- Spins eight sealed tubes (16 × 76 mm, round-bottomed, 16 g full) at 55,000 rpm, with at least 250,000 g at the tube's end.
- Datum: the axis, and the wide end of the drive's cone.
- Drive: a cone of 19.1 mm diameter narrows by 20 degrees a side over 7 mm to a 14 mm nose, which ends at height 17. An O-ring of 10.5 × 2 mm sits on it at height 12.
- Sensors: tips at radius 24, height 5; they read four glued magnets, 4 × 2 mm.
- Lid: held by an M8 stud on the axis, centred by a spigot 91.8 mm across and 3 mm deep, sealed by an 89 × 2 mm O-ring that the lid stretches to 91.2 mm inside.
- Room: a bowl 212 mm wide, its floor 3.7 mm below the datum; top no higher than 105 mm.
- Lifted by hand, 4 kg at most; autoclaved at 121 °C.
- 400 a year, at moderate cost.

Each full tube pulls with 0.016 × 0.059 × 5,760² = 31 kN, but the rotor's own mass loads it more, so strength for weight decides. Forged 7075-T6 is light and affordable; titanium would be heavier and dearer. The body is turned, fluted, bored on an angle plate, balanced and anodised.

The tubes lean at 35 degrees and end at a radius of 84.5 mm, which gives 286,000 g. The rim, 180 mm across, leaves 5.4 mm outside them. Flutes of 23 mm radius between the tubes take off mass and leave about 4 mm beside each cavity.

A hole through the centre would double the stress there. The drive socket therefore hangs mostly in a hollow below, the stud's hole stops above, and 55 mm stays solid. The magnets sit in the hollow's roof, 4 mm over the sensors. A groove in the socket takes the drive's O-ring as it swells at speed.

Stress at the cavities is estimated at 0.84 of yield, so each rotor is proof-spun at 5% over speed, which takes them to 0.84 × 1.05² = 0.93. At 10% over they would pass yield, at 1.02.

CAD program (OpenSCAD, mm):

```openscad
// Rotor. Its axis is z; the brief's datum, the wide end of the drive's cone, lies at z = -14.

$fn = 96;
eps = 0.01;

GAP = 0.5;
SQUEEZE = 0.2;
SENSE_R = 24;
ROTOR_H = 86;
ROTOR_R = 90;
RIM_R = 51;
HUB_D = 14;
HUB_SEAT = -14;
HUB_NOSE = 17;
HUB_CONE = 20;
CONE_L = 7;
HUB_GROOVE_Z = 12;
// it stands on its skirt; the hollow keeps the socket out of the stressed web
SKIRT_R = 45;
HOLLOW_R = [13, 39];
HOLLOW_Z = -5;
HOLLOW_CORNER = 5;
// a groove in the hollow's roof does the same for the magnets' seats
RELIEF_R = [28.5, HOLLOW_R[1]];
RELIEF_Z = 0;
FLUTE_R = 23;  // takes mass off the rim, between the tubes
PLACES = 8;
TUBE_D = 16;
TUBE_ANGLE = 35;
TUBE_FOOT = [76.5, 18];
TUBE_DEPTH = 68;
BOWL_R = 46;
BOWL_Z = 75;
POST_D = 8;
POST_PITCH = 1.25;
POST_DEPTH = 10;
MAGNET = [4, 2];
MAGNET_PLACES = [0, 1, 4, 5];  // in line with these tubes; their spacing tells the rotor's top speed
LID_SEAL = [89, 2];

CONE_R = HUB_D / 2 + CONE_L * tan(HUB_CONE);
LID_SEAT_Z = ROTOR_H - LID_SEAL[1] * (1 - SQUEEZE);
LATCH_Z = HUB_SEAT + HUB_GROOVE_Z;

// Outlines, as [r, z]
ROTOR_FOOT = [[SKIRT_R, HUB_SEAT], [SKIRT_R, -10], [58, 0], [72, 0], [ROTOR_R, 14.5], [ROTOR_R, 24]];
ROTOR_HEAD = [[69, 51], [RIM_R, ROTOR_H - 6], [RIM_R, ROTOR_H]];
ROTOR_BOWL = [[BOWL_R + 2.5, ROTOR_H], [BOWL_R + 2.5, LID_SEAT_Z], [BOWL_R, LID_SEAT_Z], [BOWL_R, 82.5], [35, BOWL_Z], [0, BOWL_Z]];
ROTOR_SOCKET = [[0, HUB_SEAT + HUB_NOSE + GAP], [HUB_D / 2, HUB_SEAT + HUB_NOSE + GAP], [HUB_D / 2, HUB_SEAT + CONE_L], [CONE_R, HUB_SEAT]];
ROTOR_RAMP = [[HUB_D / 2, LATCH_Z - 1.5], [HUB_D / 2 + 0.25, LATCH_Z - 0.8]];  // at rest the O-ring slips out over it
ROTOR_GROOVE = [[HUB_D / 2 + 1.2, LATCH_Z - 0.8], [HUB_D / 2 + 1.2, LATCH_Z + 2]];
CAVITY_D = TUBE_D + 0.2;

// A body of revolution from its [r, z] outline.
module turned(profile) {
    rotate_extrude($fn = 192) polygon(profile);
}

// A rounded slot in the (r, z) plane, hanging from its roof.
module hollow_profile(radii, roof) {
    translate([radii[0] + HOLLOW_CORNER, roof - ROTOR_H + HOLLOW_CORNER])
        offset(r = HOLLOW_CORNER)
            square([radii[1] - radii[0] - 2 * HOLLOW_CORNER, ROTOR_H - 2 * HOLLOW_CORNER]);
}

// A drilled hole along +z; a tapped one is plain at its major diameter, over a pilot three pitches deeper.
module drill(d, depth, tap = 0) {
    translate([0, 0, -eps]) {
        cylinder(d = d, h = depth + eps);
        if (tap > 0)
            cylinder(d = d - tap, h = depth + 3 * tap + eps);
    }
}

// A round-bottomed tube cavity, with the centre of its bottom at the origin.
module cavity() {
    r = CAVITY_D / 2;
    rotate_extrude()
        polygon([
            for (a = [-90 : 3.75 : 0]) [r * cos(a), r * sin(a)],
            [r, TUBE_DEPTH + 10],
            [0, TUBE_DEPTH + 10]
        ]);
}

difference() {
    turned(concat(ROTOR_FOOT, ROTOR_HEAD, ROTOR_BOWL, ROTOR_SOCKET));

    // Hollow and relief
    rotate_extrude($fn = 192) {
        hollow_profile(HOLLOW_R, HOLLOW_Z);
        hollow_profile(RELIEF_R, RELIEF_Z);
    }

    // O-ring groove and its ramp
    turned(concat(
        [[HUB_D / 2 - 1, ROTOR_RAMP[0][1]]],
        ROTOR_RAMP,
        ROTOR_GROOVE,
        [[HUB_D / 2 - 1, ROTOR_GROOVE[1][1]]]
    ));

    // Flutes
    for (k = [0 : PLACES - 1])
        rotate(360 * k / PLACES)
            translate([ROTOR_R, 0, -eps])
                cylinder(r = FLUTE_R, h = ROTOR_H + eps);

    // Tube cavities
    for (k = [0 : PLACES - 1])
        rotate(360 * (k + 0.5) / PLACES)
            translate([TUBE_FOOT[0], 0, TUBE_FOOT[1]])
                rotate([0, -TUBE_ANGLE, 0])
                    cavity();

    // Post hole
    translate([0, 0, BOWL_Z])
        rotate([180, 0, 0])
            drill(POST_D, POST_DEPTH + 2, POST_PITCH);

    // Socket pilot
    translate([0, 0, HUB_SEAT])
        drill(HUB_D - 1, HUB_NOSE + 1);

    // Magnet holes
    for (k = MAGNET_PLACES)
        rotate(360 * (k + 0.5) / PLACES)
            translate([SENSE_R, 0, HOLLOW_Z])
                drill(MAGNET[0] + 0.1, MAGNET[1]);
}
```
